- Holds the fixed end of the linear actuator that lifts the brush deck of a cleaning robot.
- It hangs from the underside of a 4 mm steel frame plate. The pin's centre lies 17 mm below that face.
- The actuator ends in a fork with a slot 6.6 mm wide, which is open to 13.5 mm from the pin's centre. The pin is 6 mm.
- The actuator points forward, 31° below level with the brushes up and 43° with them down, and must swing freely between.
- Pull along the actuator: 900 N at most.
- Splashes of water and detergent from below.
- 300 a year.

The pull lies in one plane, so a flat lug on edge takes it best. I cut it from 6 mm S235 by laser, and weld it to the frame plate before coating. At 6 mm it has 0.6 mm of play in the fork, and still 0.4 mm with 0.1 mm of coating on each face.

The tip reaches 9 mm below the pin and has 8 mm corners. It stays within 10 mm of the pin's centre, so it clears the bottom of the fork's slot at every angle.

Toward the weld it widens to 22 mm. With the actuator at 31° the level part of the pull is 770 N, and 17 mm above the pin it makes 13 N m. On a section of 22 × 6 that is 27 MPa, far below the steel's yield. The hole is drilled to 6.2 mm, so that the pin bears on a clean round wall. It is plugged while the frame is coated, as 0.1 mm of coating all round would take up the pin's whole play. That leaves its wall bare to the splashes, so it is packed with waterproof grease when the pin goes in.

The model, in FreeCAD:

```python
"""Actuator lug, drawn flat. The pin's centre is the origin and y points up; the top edge, at y = 17, is welded to the frame plate's underside."""

import FreeCAD as App
import Part
from FreeCAD import Vector

FRAME_TOP = 259
DECK_T = 4
UNDER = FRAME_TOP - DECK_T
RAM_PIN = 6
LUG_T = 6
DECK_RAM = ((-125, 238), (-245, 166))

drop = UNDER - DECK_RAM[0][1]
hole = RAM_PIN + 0.2
root = 22
tip = 9

corners = [
    Vector(-root / 2, drop, 0),
    Vector(-tip, -tip, 0),
    Vector(tip, -tip, 0),
    Vector(root / 2, drop, 0),
]
outline = Part.makePolygon(corners + corners[:1])
plate = Part.Face(outline).extrude(Vector(0, 0, LUG_T))

# the two upright edges at the tip
tip_edges = [
    e for e in plate.Edges
    if abs(e.CenterOfMass.z - LUG_T / 2) < 0.01 and e.CenterOfMass.y < 0
]
plate = plate.makeFillet(tip - 1, tip_edges)

result = plate.cut(Part.makeCylinder(hole / 2, LUG_T))
Part.show(result)
```
